This beam is the fixed rail on which a scanner's frame moves sideways. Datum: the ball screw's axis at mid-length, x along, z up.

- Bearing blocks, 80 x 80 mm, close both ends at x ±735, each with M6 screws at y ±31, z ±33.
- Two hardened 10 mm shafts lie at y ±35, z 20 and must be held along their length, flush with the flanks at y ±40. Rollers 15.9 mm wide press on them from outside and reach in to y ±38.15.
- The ball nut and its driver travel inside: 40 mm wide, z -28 to 29. A neck 20 mm wide rises out of the top, between two 7 mm pile seals that flank a 14 mm cover strip.
- The nut is greased from the front (negative y) with its nipple at x -45, z -20.
- Cross members 80 mm wide support the beam at x ±450, z -40. Clamps grip each flank 16 mm above them.
- Switches and stops fix to the flanks at z -20 with M6 screws.

One carriage can press down with 1,440 N. 20 a year.

Everything except the grease port and the end threads is constant along x, so I put it into an extruded section in 6063-T6, sawn to 1,470 mm.

The outside is 80 x 80. A room 44 mm wide, from z -31 to 32, gives the nut 2 mm at each side and 3 mm above and below. The mouth is 28 mm, which is the strip plus both seals.

Each shaft lies in a 10.06 mm groove, open through a relief 2.5 mm deep. The groove reaches 2.5 mm past the shaft's centre, so its lips can be rolled over to hold the shaft.

An 8 mm slot at z -20 in each flank takes slot nuts, and its lower lip takes the clamps. Behind it a 5.8 mm web remains.

Corner bores are extruded at tapping size and threaded M6, 22 mm deep. One 6.5 mm hole through the front web reaches the nipple.

With 1,440 N midway between supports 820 mm apart, the beam sags about 0.13 mm.

The part in build123d (millimetres):

```python
"""Shift beam."""

import math
from typing import NamedTuple
from build123d import *

X = Vector(1, 0, 0)
Y = Vector(0, 1, 0)
BOTH = (-1, 1)
SUB = Mode.SUBTRACT
PITCH = {3: 0.5, 4: 0.7, 5: 0.8, 6: 1, 8: 1.25, 10: 1.5, 16: 2}
TAP_DRILL = {3: 2.5, 4: 3.3, 5: 4.2, 6: 5, 8: 6.8, 16: 14}
DRILL_POINT = 118
SIDE = 80
SLOT_AT = 20
HALF = SIDE / 2
SLOT_W, SLOT_LIP, SLOT_ROOM, SLOT_DEPTH = 8, 4.5, 16, 12.2
BEAM_L, BEAM_R = 1470, 3
BEAM_END = BEAM_L / 2
BORE_W, BORE_LOW, BORE_HIGH, MOUTH_W = 44, -31, 32, 28  # the room for the ball nut; its walls behind the slots carry the guide shafts
PORT_Y, PORT_Z = 31, 33  # screw ports
SHAFT_D, SHAFT_Y, SHAFT_Z, RELIEF_W, RELIEF_T = 10, 35, 20, 20, 2.5
SHAFT_PLAY = 0.06
GREASE_X = -45
GREASE_PORT = 6.5


class Drilling(NamedTuple):
    """A hole from its mouth; a thread has its major diameter."""

    at: Vector
    into: Vector
    d: float
    depth: float
    kind: str = "drill"
    blind: bool = False
    sink: float = 0
    counter: tuple = (0, 0)

    @property
    def drilled(self):
        """The depth of the full diameter that the drill leaves."""
        return self.depth + self.blind * {"tap": 3 * PITCH.get(self.d, 0), "ream": 1, "drill": 0}[self.kind]

    @property
    def drill(self):
        return {"tap": TAP_DRILL.get(self.d), "ream": self.d - (0.2 if self.d > 4 else 0.1), "drill": self.d}[self.kind]


def plain(points, into, d, depth, **more):
    return [Drilling(Vector(p), into, d, depth, **more) for p in points]


def tapped(points, into, m, depth, blind=True):
    return plain(points, into, m, depth, kind="tap", blind=blind)


def facing(at, way, along=None):
    """The place at a point whose Z points that way."""
    return Plane(origin=at, x_dir=along, z_dir=way).location


def drill(holes):
    """Cuts the holes into the piece that is being built."""
    cutters = []
    for h in holes:
        r, low = h.d / 2, h.counter[1]
        mouth = [(h.sink / 2, 0), (r, h.sink / 2 - r)] if h.sink else [(h.counter[0] / 2, 0), (h.counter[0] / 2, low), (r, low)] if low else [(r, 0)]
        pilot = [(h.drill / 2, h.depth), (h.drill / 2, h.drilled)] if h.drilled > h.depth else []
        tip = h.drilled + h.blind * h.drill / 2 / math.tan(math.radians(DRILL_POINT / 2))
        side = Face(Wire.make_polygon([(u, 0, v) for u, v in [(0, 0), *mouth, (r, h.depth), *pilot, (0, tip)]]))
        cutters.append(Solid.revolve(side, 360, Axis.Z).moved(facing(h.at, h.into)))
    add(cutters, mode=SUB)


def t_slot():
    """Slot 8, open toward +X."""
    flank = [(HALF, SLOT_W / 2), (HALF - SLOT_LIP, SLOT_W / 2), (HALF - SLOT_LIP, SLOT_ROOM / 2), (HALF - SLOT_LIP - 3, SLOT_ROOM / 2), (HALF - SLOT_DEPTH, SLOT_W / 2 + 0.3)]
    with BuildSketch() as slot:
        Polygon(*flank, *[(u, -v) for u, v in reversed(flank)], align=None)
    return slot.sketch


def beam_section():
    with BuildSketch() as section:
        RectangleRounded(SIDE, SIDE, BEAM_R)
        with Locations((0, (BORE_LOW + BORE_HIGH) / 2)):
            RectangleRounded(BORE_W, BORE_HIGH - BORE_LOW, 4, mode=SUB)
        with Locations((0, HALF)):
            Rectangle(MOUTH_W, HALF, mode=SUB)
        for side in BOTH:
            with Locations(Location((0, -SLOT_AT, 0), 90 - 90 * side)):
                add(t_slot(), mode=SUB)
            with Locations((side * HALF, SHAFT_Z)):
                Rectangle(2 * RELIEF_T, RELIEF_W, mode=SUB)
            with Locations((side * SHAFT_Y, SHAFT_Z)):
                Circle((SHAFT_D + SHAFT_PLAY) / 2, mode=SUB)
            with Locations((side * 32.5, -1)):  # hollow
                RectangleRounded(8, 15, 2, mode=SUB)
        with GridLocations(2 * PORT_Y, 2 * PORT_Z, 2, 2):
            Circle(TAP_DRILL[6] / 2, mode=SUB)
    return section.sketch


def grid(us, vs):
    return [(u, v) for u in us for v in vs]


def pair(size):
    return -size, size


PORTS = grid(pair(PORT_Y), pair(PORT_Z))
PORT_HOLES = [h for side in BOTH for h in tapped([(side * BEAM_END, u, v) for u, v in PORTS], -side * X, 6, 22)]
GREASE_WALL = HALF - SLOT_DEPTH - BORE_W / 2
GREASE_HOLE = {side: plain([(GREASE_X, side * (HALF - SLOT_DEPTH), -SLOT_AT)], -side * Y, GREASE_PORT, GREASE_WALL) for side in BOTH}  # this beam has the one at -Y, its front
holes = GREASE_HOLE[-1]

with BuildPart() as body:
    extrude(Plane.YZ * beam_section(), BEAM_END, both=True)
    drill(PORT_HOLES + holes)

result = body.part
```
